We need an end piece for the bendable spout of a parts washer. It shapes the degreaser into a narrow stream that the user aims at greasy parts, and it is where the hand takes hold.

The spout is a wound steel tube, 11 mm across its turns and 7 mm in the bore, cut off square. Its turns leave grooves 0.7 mm deep every 3.3 mm. With the cut end as datum, up to 15 mm of the tube behind it may be covered.

At 150 L/h the end piece may use at most 0.2 m of head, and the stream should leave faster than it runs in the spout. Bending the spout puts 2 N m on its foot, 0.27 m to the side, so count 8 N on the tip in any direction. The piece must not come off or turn loose.

Fluid and air reach 40 °C, and wet hands touch it daily. Plan for 20,000 a year.

Head sets the bore. At 150 L/h, or 41.7 cm³/s, a 5.5 mm hole of 23.8 mm² gives 1.75 m/s and costs 0.16 m. A 5 mm hole would cost 0.23 m, over the limit. In the spout's own 7 mm bore the fluid runs at only 1.1 m/s.

The piece is round throughout, so it is turned from bar. I use C260 brass because its sleeve is rolled into the spout's grooves after fitting, and this ductile grade takes that without cracking. Nickel plating protects it from degreaser and wet hands.

The sleeve is 13 mm outside, with a 0.9 mm wall that is thin enough to roll. It covers 14 mm of spout, about four turns, and the step at its end seats on the cut tube. Strength isn't an issue: 8 N x 33 mm on a section modulus of 97 mm³ is 2.7 MPa.

The sleeve's bore is 11.2 mm, measured after plating. A bore of 11 mm, the same as the spout, would leave no play to slip it on. Rolling closes the 0.2 mm gap.

Beyond the step the bore runs straight for 19 mm to guide the stream. The outside tapers to 7.5 mm at the tip, which leaves a 1 mm wall there.

The model, in FreeCAD:

```python
"""Nozzle. The sleeve's open end lies on z = 0, the spout's cut end seats at z = 14, and the tip points up."""

import FreeCAD as App
import Part
from FreeCAD import Vector

SLEEVE_BORE = 11.2  # after plating; it slips over the 11 mm spout, and rolling closes the gap
NOZZLE_D, NOZZLE_L, NOZZLE_CONE, NOZZLE_TIP, NOZZLE_BORE, NOZZLE_GRIP = 13, 33, 13, 7.5, 5.5, 14


def turned(*profile):
    """A round piece about z from its (radius, z) outline."""
    points = [Vector(r, 0, z) for r, z in profile]
    face = Part.Face(Part.makePolygon(points + points[:1]))
    return face.revolve(Vector(0, 0, 0), Vector(0, 0, 1), 360)


def nozzle_outside():
    r, sleeve = NOZZLE_D / 2, NOZZLE_L - NOZZLE_CONE
    return [(r - 0.3, 0), (r, 0.3), (r, sleeve - 1), (r - 1, sleeve), (NOZZLE_TIP / 2, NOZZLE_L)]


result = turned(*nozzle_outside(), (NOZZLE_BORE / 2, NOZZLE_L), (NOZZLE_BORE / 2, NOZZLE_GRIP), (SLEEVE_BORE / 2, NOZZLE_GRIP), (SLEEVE_BORE / 2, 0))
Part.show(result)
```
